The back plate of a wall-hung box is 1.5 mm aluminium and needs stiffening near its upper and lower mounting bolts. When someone pushes the front of the box, each end of the plate must carry 3.8 N·m of bending from the side walls in to the bolts. The stiffener lies flat inside the plate. Between the side bends there is 76 mm of flat, and between the transformer's foot and the cover 22 mm of height. From the stiffener's middle, M4 studs stand through it at 6 and 24 mm to the right, on its long centreline. On the upper one, a fuse block's locating peg, 4 mm across and 3 mm long, enters 24 mm to the left. Two a box makes 300 a year.

Bending sets the thickness. A bar 20 mm wide and 4 mm thick has a section modulus of 20 × 4² / 6 = 53 mm³, so 3,800 N·mm gives 72 MPa even if the plate behind helps with nothing. At 2 mm it would be 285 MPa, above the 193 MPa at which 5052-H32 yields.

The same alloy as the plate allows spot welding. The 75 mm length leaves 0.5 mm to the start of each bend, so the bar sits flat and still reaches almost from wall to wall.

Three 4.3 mm holes lie on the centreline. Two drop over the studs and locate the bar for welding; the third takes the peg, and 4 mm of metal is deeper than its 3 mm. The lower bar uses the same blank. It is laser cut from stock 4 mm sheet, with no folding.

The part in CadQuery (millimetres):

```python
"""Doubler."""

import cadquery as cq

CORNER_R = 1.5
DOUBLER_L, DOUBLER_W, DOUBLER_T, DOUBLER_HOLE = 75, 20, 4, 4.3
FUSE_PEG_X = -30
INNER_STUD_X = 6
OUTER_STUD_X = 24

# Stiffens the thin rear plate from wall to wall. Two studs locate it for welding; the third hole takes the fuse block's peg
result = (
    cq.Workplane("XY")
    .box(DOUBLER_L, DOUBLER_W, DOUBLER_T, centered=(True, True, False))
    .edges("|Z")
    .fillet(CORNER_R)
    .faces(">Z")
    .workplane(origin=(0, 0, DOUBLER_T))
    .pushPoints([(INNER_STUD_X, 0), (OUTER_STUD_X, 0), (INNER_STUD_X + FUSE_PEG_X, 0)])
    .hole(DOUBLER_HOLE)
)
```
